The rear shell of our plug is what the user holds, turns and pulls: up to 3.5 Nm and 150 N, often with wet hands. One each, 200,000 a year. x runs from the plug's mouth.

A ring is welded to your front at x = 42.2, on a seam of radius 29.2 mm, 1.2 deep. Its skirt, 29.1 mm in radius, reaches on inside you to x = 47.2. A sleeve turns inside you, radius 26.8 at x = 49 and 20.2 at x = 99. Next comes a cable-clamp cage up to x = 132.9, 39.4 mm wide and 42 mm high at its front. Its four side notches, 2.1 mm high and 5.5 mm above and below the axis, begin at x = 130.5 and pass on 80 N of cable pull. Two loose dowels, 32 mm long, lie across it at x = 114, 16 mm above and below the axis, and must not wander.

On top, a latch slide 11.6 × 3 mm runs 28.8 mm above the axis up to x = 72, reached from behind by a 2.5 mm screwdriver. The screwdriver pushes the slide's 2.6 mm stem, which runs 27.6 mm above the axis up to x = 85. An O-ring round the stem, 5.5 mm across, seals against the end of the slide's channel. The socket's lid hooks behind a lug 38 mm high at x = 89. At the tail, a 23.8 mm seal sits at x = 148.5, and a cap with four barbs snaps on at x = 168. Stay under 65 mm wide.

Everything enters from the front or the tail, so the inside only narrows rearward and a long core can pull out forwards, with a short one from the tail. The outside forms in a split mould. Unfilled flame-retardant PA6 is tough enough to be dropped and pulled about.

The section has eight slightly crowned facets, about 2 mm thick at top and bottom. Scooped flanks with six ribs each, 5.5 mm apart, give wet fingers a hold for turning and pulling.

Four ribs inside enter the cage's notches, so each takes 20 N of the cable's pull and the cage can't rotate. Four more, ramped, stand 0.5 mm off the dowels' ends and centre them as the cage slides in.

A hood on top covers the slide's channel and rises into the lid's lug, 38.3 mm above the axis. The screwdriver's hole, which narrows from 3.4 mm inside to 3.1 mm at its mouth, runs through that lug, which is hollowed from the sides. Four windows in the tail catch the cap's barbs.

The part in FreeCAD (millimetres):

```python
"""Grip."""

import FreeCAD as App
import Part
from FreeCAD import Vector
from math import radians, sqrt, tan

DRAFT, PLAY = 0.6, 0.2
REAR = Vector(1, 0, 0)
CORNERS = [(1, 1), (1, -1), (-1, 1), (-1, -1)]
GRIP_X = 42.2
COLLAR_X = 48.2
FLANGE = (32.3, 13.6, 30.5, 30.5, 13.6, 32.3)  # crown height, upper corner y z, side corner y z, half width
SPIGOT_X = 47.2
LUG_R = 27
SKIRT_R = 29.2
WELD_L = 1.2
BODY = [(53.8, 26.3, 13, 25, 26, 13.5, 27.8), (72, 26.2, 13, 25, 25.8, 13.5, 27.2), (90, 25.9, 12.8, 24.8, 25.6, 13.4, 26.8),
        (108, 25.7, 12.6, 24.7, 25.5, 13.3, 26.6), (122, 24.9, 12.4, 24.1, 24.9, 12.8, 25.9), (135, 22.7, 11.8, 22.1, 22.9, 11.4, 23.8),
        (146, 18.9, 10.3, 18.3, 19.2, 9.5, 20)]
TAIL = [(148.5, 14.8, 9.4, 14.1, 15.4, 8.6, 15.7), (168, 14.5, 9.3, 13.9, 15.2, 8.4, 15.6)]
CAP = [TAIL[1], (172.3, 14.1, 9, 13.5, 15, 8.2, 15.4), (173.2, 13.3, 8.6, 12.7, 14.2, 7.8, 14.6)]
TAIL_X = TAIL[0][0]
CAP_X = CAP[0][0]
SCOOP = [(55.6, 27.4), (103, 22.4), (126.5, 21.7), (140.5, 20.2)]  # x and radius of its floor
RIB_X, RIB_PITCH, RIB_W, RIB_TOPS = 110, 5.5, 2.1, (26.2, 26, 25.6, 24.9, 23.9, 22.6)
WINDOW_X, WINDOW_L, WINDOW_H, WINDOW_Z = 163.8, 4.3, 4.1, 3.05
FIELD_X, FIELD, POINTER_X, PANEL, FLUTE_X = 83, (57, 23), 94, (16.5, 32, 14.4), 165.5
HOOD_X, HORN_X, HORN_END, HORN_Z = 74.5, 84, 89.4, 38.3  # latch hood, and the lug for the socket's lid
HOOD = [(47, 10.9, 10.4, 6.6, 32.27), (84.5, 8, 6.9, 3.9, 31.9)]  # x, half widths at foot, shoulder and roof, height
ROOM = [(49.4, 24.5, 12.1, 22.9, 23.5, 12.9, 25.7, 23.1, 11), (56, 24.4, 12, 22.8, 23.3, 12.9, 25.2, 22.7, 10.8),
        (103, 23.8, 11.9, 22.2, 22, 13, 20.1, 18.2, 8.6), (116, 23.2, 11.7, 22, 21.6, 12.8, 19.7, 18, 8.4),
        (127, 21.9, 10.5, 20.6, 20.6, 12, 19, 17.6, 7.8), (137, 19.7, 9.6, 18.4, 18.8, 10.3, 18, 16.9, 7),
        (145.5, 16.2, 8.5, 15, 16, 8.4, 16.5, 15.8, 6)]  # inside, with the flank's corner y z
ENTRY_R = 9.3
TAIL_BORE_R = 12
SEAL_BEAD = 1.2
ARM_Y = 12.8
SLIDE_Z = 28.8
SLIDE_H = 3
SLIDE_W = 11.6
SLIDE_END = 72
STEM_Z = 27.6
STEM_BORE = 3.4
GLAND_D = 5.8
SLEEVE_X = SPIGOT_X + PLAY
JAW_X = 114
JAW_Z = 16
PIVOT_L = 32
SEAT_X = 130.5
SEAT_Z = 5.5
KEEPER_Y = PIVOT_L / 2 + 0.5
KEEPER = [(JAW_X - 10, KEEPER_Y + 4, 0.6), (JAW_X - 3, KEEPER_Y, 0.7), (JAW_X + 20, KEEPER_Y - 0.25, 0.95)]  # rib beside a pivot's end: x, y of its crest, half thickness


def loft(sections, ruled=False):
    return Part.makeLoft(sections, True, ruled, False, 8)


def lengthwise(y, corners):
    """A closed wire along the axis from (x, z) corners."""
    points = [Vector(x, y, z) for x, z in corners]
    return Part.makePolygon(points + points[:1])


def turned(profile):
    """Revolves (x, radius) corners about the plug's axis."""
    return Part.Face(lengthwise(0, profile)).revolve(Vector(0, 0, 0), REAR, 360)


def band(x0, x1, r0, r1):
    return turned([(x0, r0), (x1, r0), (x1, r1), (x0, r1)])


def outline(x, corners, mirrored=True):
    """A closed wire across the axis from (y, z) corners, which are those of one side if it is mirrored."""
    corners = corners + [(-y, z) for y, z in reversed(corners) if mirrored]
    points = [Vector(x, y, z) for y, z in corners]
    return Part.makePolygon(points + points[:1])


def slot(x, start, end, r):
    """A slot across the axis, round the (y, z) centres of its ends."""
    a, b = Vector(x, *start), Vector(x, *end)
    along = (b - a).normalize() * r
    side = REAR.cross(along)
    return Part.Wire([Part.makeLine(a - side, b - side),
                      Part.Arc(b - side, b + along, b + side).toShape(),
                      Part.makeLine(b + side, a + side),
                      Part.Arc(a + side, a - along, a - side).toShape()])


def octagon(x, high, y1, z1, y2, z2, wide, *flank):
    """The housing's section of eight crowned facets; inside the grip the flanks stand in."""
    crown = (y2 - y1) ** 2 / 340
    y3, z3 = flank or (y2, z2)
    ym, zm = (y1 + y2) / 2 + crown, (z1 + z2) / 2 + crown
    edges = []
    for s in (1, -1):  # each half runs from the crown over the flank to the next crown
        edges.append(Part.Arc(Vector(x, -s * y1, s * z1), Vector(x, 0, s * high), Vector(x, s * y1, s * z1)).toShape())
        edges.append(Part.Arc(Vector(x, s * y1, s * z1), Vector(x, s * ym, s * zm), Vector(x, s * y2, s * z2)).toShape())
        if flank:
            edges.append(Part.makeLine(Vector(x, s * y2, s * z2), Vector(x, s * y3, s * z3)))
        edges.append(Part.Arc(Vector(x, s * y3, s * z3), Vector(x, s * wide, 0), Vector(x, s * y3, -s * z3)).toShape())
        if flank:
            edges.append(Part.makeLine(Vector(x, s * y3, -s * z3), Vector(x, s * y2, -s * z2)))
        edges.append(Part.Arc(Vector(x, s * y2, -s * z2), Vector(x, s * ym, -s * zm), Vector(x, s * y1, -s * z1)).toShape())
    return Part.Wire(edges)


def weld_step():
    """The seam between ring and grip, which runs all round and arches over the latch"""
    ring = Part.makeCylinder(SKIRT_R, WELD_L, Vector(GRIP_X, 0, 0), REAR)
    arch = slot(GRIP_X, (-4.2, SLIDE_Z - 2), (4.2, SLIDE_Z - 2), 3.9)
    return ring.fuse(Part.Face(arch).extrude(REAR * WELD_L))


def scoops():
    """What the finger scoops and the grooves between their ribs take from the flanks."""
    start, end = SCOOP[0][0], SCOOP[-1][0]
    side = Part.Face(outline(start, [(17, 4.2), (29, 14.2), (29, -14.2), (17, -4.2)], False)).extrude(REAR * (end - start))
    side = side.makeFillet(1.5, [e for e in side.Edges if e.CenterOfMass.x > end - 0.1 and e.BoundBox.YLength > 1])
    side = side.cut(turned([(start, 0), *SCOOP, (end, 0)]))

    faces = []
    foot = RIB_W / 2 + 0.3
    tip = foot - 9 / tan(radians(88))
    for k, top in enumerate(RIB_TOPS):
        x = RIB_X + k * RIB_PITCH
        corners = [(x - foot, top - 9), (x + foot, top - 9), (x + tip, top), (x - tip, top), (x - foot, top - 9)]
        faces.append(Part.Face(Part.makePolygon([Vector(*corner, 0) for corner in corners])))
    # the scoop sweeps up into the first rib
    a, b = Vector(RIB_X - 11, 21, 0), Vector(RIB_X - RIB_W / 2, RIB_TOPS[0] - 0.1, 0)
    chord = b - a
    sagitta = 11 - sqrt(11 ** 2 - (chord.Length / 2) ** 2)
    middle = (a + b) * 0.5 + Vector(chord.y, -chord.x, 0).normalize() * sagitta
    rise = Part.Arc(a, middle, b).toShape()
    rest = Part.makePolygon([b, Vector(RIB_X, 17, 0), Vector(RIB_X - 11, 17, 0), a])
    faces.append(Part.Face(Part.Wire([rise] + rest.Edges)))

    centre = Vector(0, -35, 0)
    side = side.cut([face.rotated(centre, REAR, -30).revolve(centre, REAR, 60) for face in faces])
    return side.fuse(side.mirror(Vector(0, 0, 0), Vector(0, 1, 0)))


def hood():
    """The latch's hood, which ends in the lug that the socket's lid hooks behind."""
    # in each side of the lug, round the stem's tube
    sides = []
    for y, d in [(12, 0), (1, 11 * tan(radians(DRAFT)))]:
        sides.append(lengthwise(y, [(HOOD_X + d, 23 + d), (HORN_END - 1.4 - d, 23 + d), (HORN_END - 1.4 - d, HORN_Z - 1.1 - d),
                                    (HORN_X + 1 + d, HORN_Z - 1.1 - d), (HORN_X + 1 + d, 30.5 - d), (HOOD_X + d, 30.5 - d)]))
    length = HORN_END - HOOD_X
    hollow = loft(sides)
    hollow = hollow.cut(Part.makeCylinder(3.4, length, Vector(HOOD_X, 0, SLIDE_Z), REAR))
    hollow = hollow.cut(Part.makeBox(length, 5.4, SLIDE_Z - 22, Vector(HOOD_X, -2.7, 22)))

    sections = []
    for x, foot, side, edge, top in HOOD:
        a, b = Vector(x, edge, top - edge ** 2 / 104), Vector(x, -edge, top - edge ** 2 / 104)
        roof = Part.Arc(a, Vector(x, 0, top), b).toShape()
        walls = Part.makePolygon([b, Vector(x, -side, 29.6), Vector(x, -foot, 24), Vector(x, foot, 24), Vector(x, side, 29.6), a])
        sections.append(Part.Wire([roof] + walls.Edges))
    horn = [(3.6, 31), (2.6, HORN_Z - 0.5), (1.8, HORN_Z)]
    lug = Part.Face(outline(HORN_X, [(4.6, 25), (4.4, 29.3), *horn])).extrude(REAR * (HORN_END - HORN_X))
    ramp = loft([outline(76, [(0.6, 31), (0.5, 31.4), (0.3, 31.6)]), outline(HORN_X, horn)])
    shape = loft(sections).fuse(lug).fuse(ramp)
    return shape.cut([hollow, hollow.mirror(Vector(0, 0, 0), Vector(0, 1, 0))])


def cap_keys():
    """The four corner tabs of the tail that enter the cap's rim."""
    bars = [Part.makeBox(1.8, 40, 4, Vector(CAP_X, -20, -2)).rotated(Vector(0, 0, 0), REAR, angle) for angle in (42, -42)]
    keys = bars[0].fuse(bars[1]).cut(Part.makeCylinder(13.5, 1.8, Vector(CAP_X, 0, 0), REAR))
    return keys.common(loft([octagon(*row) for row in CAP[:2]]))


def slide_section(x, play):
    play -= (x - GRIP_X) * tan(radians(DRAFT))
    y, z = SLIDE_W / 2 + play, SLIDE_H / 2 + play
    return outline(x, [(y, SLIDE_Z - z), (y, SLIDE_Z), (y - z, SLIDE_Z + z)])


def grip_room():
    """The grip's inside with the slide's channel"""
    room = loft([octagon(*row) for row in ROOM], True)
    room = room.fuse(turned([(GRIP_X, 0), (GRIP_X, SKIRT_R), (SLEEVE_X, SKIRT_R - 0.1), (SLEEVE_X, LUG_R + 0.1), (ROOM[0][0], LUG_R), (ROOM[0][0], 0)]))
    room = room.fuse(band(ROOM[-1][0], TAIL_X, 0, ENTRY_R + 0.5))
    room = room.fuse(loft([slide_section(x, PLAY) for x in (GRIP_X, SLIDE_END)]))
    length = HORN_END - SLIDE_END
    stem = Part.makeCone(STEM_BORE / 2, STEM_BORE / 2 - length * tan(radians(0.5)), length, Vector(SLIDE_END, 0, STEM_Z), REAR)
    room = room.fuse(stem)  # for a screwdriver of 2.5
    # passes the stem's seal, and ties the channel's core to the main one
    length = SLIDE_END - GRIP_X - WELD_L
    rows = [(SLIDE_END, GLAND_D / 2), (SLIDE_END - length, GLAND_D / 2 + length * tan(radians(0.4)))]
    room = room.fuse(loft([slot(x, (0, STEM_Z - 6), (0, STEM_Z), r) for x, r in rows]))
    room = room.fuse(weld_step())
    ribs = [(SEAT_Z, [(SEAT_X, 12.5, 0.9), (TAIL_X, 12, 1.1)]),  # these key the cage and take the cable's pull
            (JAW_Z, KEEPER)]  # these centre the jaws' pivots as the cage goes in, and keep them in both cheeks
    for s, z, rows in [(s, t * z, rows) for z, rows in ribs for s, t in CORNERS]:
        room = room.cut(loft([outline(x, [(s * y, z - h), (s * 22, z - h), (s * 22, z + h), (s * y, z + h)], False) for x, y, h in rows], True))
    return room


def tail_room():
    """The tail's bore with ways for the cap's arms"""
    room = turned([(TAIL_X, 0), (TAIL_X, TAIL_BORE_R), (CAP_X, TAIL_BORE_R + 0.3), (CAP_X, 0)])
    room = room.fuse(band(TAIL_X - SEAL_BEAD - PLAY, TAIL_X, TAIL_BORE_R - SEAL_BEAD - 0.1, TAIL_BORE_R))  # groove for the seal's bead
    return room.fuse(loft([outline(x, [(y, -z), (y, z)]) for x, y, z in [(154, ARM_Y + 0.1, 5.4), (CAP_X, ARM_Y + 0.25, 5.6)]]))


body = loft([octagon(*row) for row in BODY])

# low panel on top, with a pointer in two steps toward the screwdriver hole
field = Part.makeBox(FIELD[0], FIELD[1], 3, Vector(FIELD_X - FIELD[0] / 2, -FIELD[1] / 2, 24))
field = field.makeFillet(1.5, [e for e in field.Edges if e.BoundBox.ZLength > 2])
field = field.common(body.translated(Vector(0, 0, 0.2)))
plinth = [(0, 0), (4, 3.8), (21.5, 3.8)]
screwdriver = [(2, 0.4), (4, 1.3), (4.6, 0.7), (9.5, 0.7), (9.5, 1.8), (18.5, 1.8)]
for half, height in [(plinth, 1.3), (screwdriver, 1.7)]:
    points = [Vector(x, y, 0) for x, y in half + [(x, -y) for x, y in reversed(half) if y]]
    pointer = Part.Face(Part.makePolygon(points + points[:1])).extrude(Vector(0, 0, height))
    pointer.Placement = App.Placement(Vector(POINTER_X, 0, 25), App.Rotation(Vector(0, 1, 0), 1))
    field = field.fuse(pointer)

part = loft([octagon(GRIP_X, *FLANGE), octagon(COLLAR_X, *FLANGE), octagon(*BODY[0])], True)
part = part.fuse(body)
part = part.fuse(loft([octagon(*row) for row in [BODY[-1], *TAIL]], True))
part = part.fuse([hood(), field, cap_keys()])
# side panels of the tail
part = part.fuse(Part.makeBox(*PANEL, Vector(TAIL_X - 0.2, -PANEL[1] / 2, -PANEL[2] / 2)))
part = part.cut(scoops())
for s, t in CORNERS:  # windows for the cap's barbs
    x, z = WINDOW_X - WINDOW_L / 2, t * WINDOW_Z
    panes = []
    for depth in (0, 5):
        grow = depth * tan(radians(DRAFT))
        w, h = WINDOW_L / 2 + grow, WINDOW_H / 2 + grow
        panes.append(lengthwise(s * (TAIL_BORE_R + depth), [(x - w, z - h), (x + w, z - h), (x + w, z + h), (x - w, z + h)]))
    part = part.cut(loft(panes))
flute = [(TAIL_X, 10.4, 9.5), (FLUTE_X - 2, 10.4, 9.5), (FLUTE_X, 12.6, 11.7)]
for s, t in CORNERS:  # flutes in the tail's corners
    part = part.cut(loft([outline(x, [(s * y, t * z), (s * 17, t * 8.8), (s * 10, t * 16)], False) for x, y, z in flute], True))
part = part.cut([grip_room(), tail_room()])

result = part.removeSplitter()
Part.show(result)
```
